Five cables run down inside the right leg of an instrument stand in a flat PVC duct. Please design what holds the duct's upper end and keeps the cables off its sawn edge.

Datum: x right, y back, z up from the bench. The duct is 10 x 40 mm outside, the 40 along y, corners 2 mm, wall 1.5 mm. Its top ends at x 114.4, y 185, z 430.5, and it leans 5.5° toward −x going up. The fixing face is the back of a cast pad at y 118. Two M4 countersunk screws come through it from the front at x 66, z 452 and 482, and reach 10 mm beyond it. The duct is pushed in from below afterwards.

Your part must enter through an opening 110 wide and 128 high, then move sideways into place. Duct and cables weigh under 3 N. Indoors, 10–35 °C. We need 120 a year.

The duct leans and stands 67 mm behind the fixing face, so foot, arm, socket and funnel point in different directions. Printed from PA12 powder they are one piece with no tool, which suits 120 a year.

The foot is 14 mm square in section and 59 mm tall. It has two blind holes, 5.6 mm wide and 11 deep, for heat-set M4 inserts; that leaves 4.2 mm of nylon on either side. The usual M4 insert, 8 mm long, wants this width; a 5 mm hole would leave 4.5 mm of nylon, but is 0.6 mm too narrow for it. A flat arm 10 mm thick and about 14 mm wide runs from the foot to the duct, ample for 3 N.

The socket grips the last 9.7 mm of the duct with 0.3 mm of play all round and a 2 mm wall. Half that play would be 0.3 mm across, which a powder print's tolerance of ±0.3 mm can use up alone, with nothing left for the extruded duct's; 0.6 mm across leaves 0.3 mm for it. Above it the funnel starts flush with the duct's inside, so it covers the sawn edge, and opens by 4 mm to each side over 12 mm. A duct that lies to one side bares 0.3 mm of that edge, and up to 0.6 mm at the limits of the print's tolerance, so the duct's designer is asked to chamfer the inner edge of its upper end by 0.8 mm. The whole part is about 64 mm wide and 69 high, and passes the opening.

The model, in CadQuery:

```python
"""Upper duct holder."""

import math
import cadquery as cq

DECK_Z = 102
BRIDGE_Y = 98
BRIDGE_PAD = (86, 20)
DUCT_SECTION, DUCT_WALL, DUCT_R, DUCT_SPOT, DUCT_LEAN, DUCT_ENDS = (10, 40), 1.5, 2, (146, 185, DECK_Z), 5.5, (-30, 330)  # the cables' duct in the right leg
HOLDER_GRIP, HOLDER_PLAY, HOLDER_WALL, HOLDER_MOUTH, HOLDER_FLARE, HOLDER_WEB = 10, 0.3, 2, 12, 4, 4  # the play allows for the print's tolerance and the duct's
HOLDER_SCREWS, HOLDER_FOOT, HOLDER_ARM_Z = (66, (452, 482)), 14, (430, 440)  # the upper holder, behind the bridge's pad
INSERT_HOLE = (5.6, 11)  # for a heat-set insert M4, 8 long

lean = math.radians(DUCT_LEAN)
DUCT = cq.Plane(
    origin=DUCT_SPOT,
    xDir=(math.cos(lean), 0, math.sin(lean)),
    normal=(-math.sin(lean), 0, math.cos(lean)),
)


def drill(d, depth):
    """Blind hole along y that ends in the drill's point."""
    tip = d / 2 / math.tan(math.radians(59))
    return (
        cq.Workplane("XY")
        .polyline([(0, 0), (d / 2, 0), (d / 2, depth), (0, depth + tip)])
        .close()
        .revolve(360, (0, 0, 0), (0, 1, 0))
    )


def duct_section(z, grown):
    """The duct's outline, larger all round."""
    return (
        cq.Sketch()
        .rect(DUCT_SECTION[0] + 2 * grown, DUCT_SECTION[1] + 2 * grown)
        .vertices()
        .fillet(DUCT_R + grown)
        .moved(cq.Location(cq.Vector(0, 0, z)))
    )


x, y, half = HOLDER_SCREWS[0], BRIDGE_Y + BRIDGE_PAD[1], HOLDER_FOOT / 2
end = DUCT.toWorldCoords((0, 0, DUCT_ENDS[1]))

foot = (
    cq.Workplane("XY", origin=(x, y + half, HOLDER_ARM_Z[0]))
    .box(HOLDER_FOOT, HOLDER_FOOT, HOLDER_SCREWS[1][1] + half - HOLDER_ARM_Z[0], centered=(True, True, False))
    .edges("|Y and >Z")
    .fillet(HOLDER_WEB)
)
arm = (
    cq.Workplane("XY", origin=(0, 0, HOLDER_ARM_Z[0]))
    .polyline([(x - half, y + HOLDER_FOOT), (x + half, y + half), (end.x, end.y - DUCT_SECTION[1] / 2), (end.x, end.y)])
    .close()
    .extrude(HOLDER_ARM_Z[1] - HOLDER_ARM_Z[0])
)

# A socket for the duct's upper end, with a funnel that keeps the cables off its sawn edge
stop = DUCT_ENDS[1] + HOLDER_PLAY
rim, mouth = HOLDER_PLAY + HOLDER_WALL, stop + HOLDER_MOUTH
socket = (
    cq.Workplane(DUCT)
    .placeSketch(
        duct_section(stop - HOLDER_GRIP, rim),
        duct_section(stop, rim),
        duct_section(mouth, HOLDER_FLARE - DUCT_WALL + HOLDER_WALL),
    )
    .loft(ruled=True)
)
funnel = (
    cq.Workplane(DUCT)
    .placeSketch(
        duct_section(stop, -DUCT_WALL),
        duct_section(mouth + HOLDER_MOUTH, 2 * HOLDER_FLARE - DUCT_WALL),
    )
    .loft(ruled=True)
)
duct = cq.Workplane(DUCT).placeSketch(duct_section(stop, HOLDER_PLAY)).extrude(-2 * HOLDER_GRIP)

holder = foot.union(arm).union(socket).cut(funnel).cut(duct)
for z in HOLDER_SCREWS[1]:
    holder = holder.cut(drill(*INSERT_HOLE).translate((x, y, z)))

result = holder
```
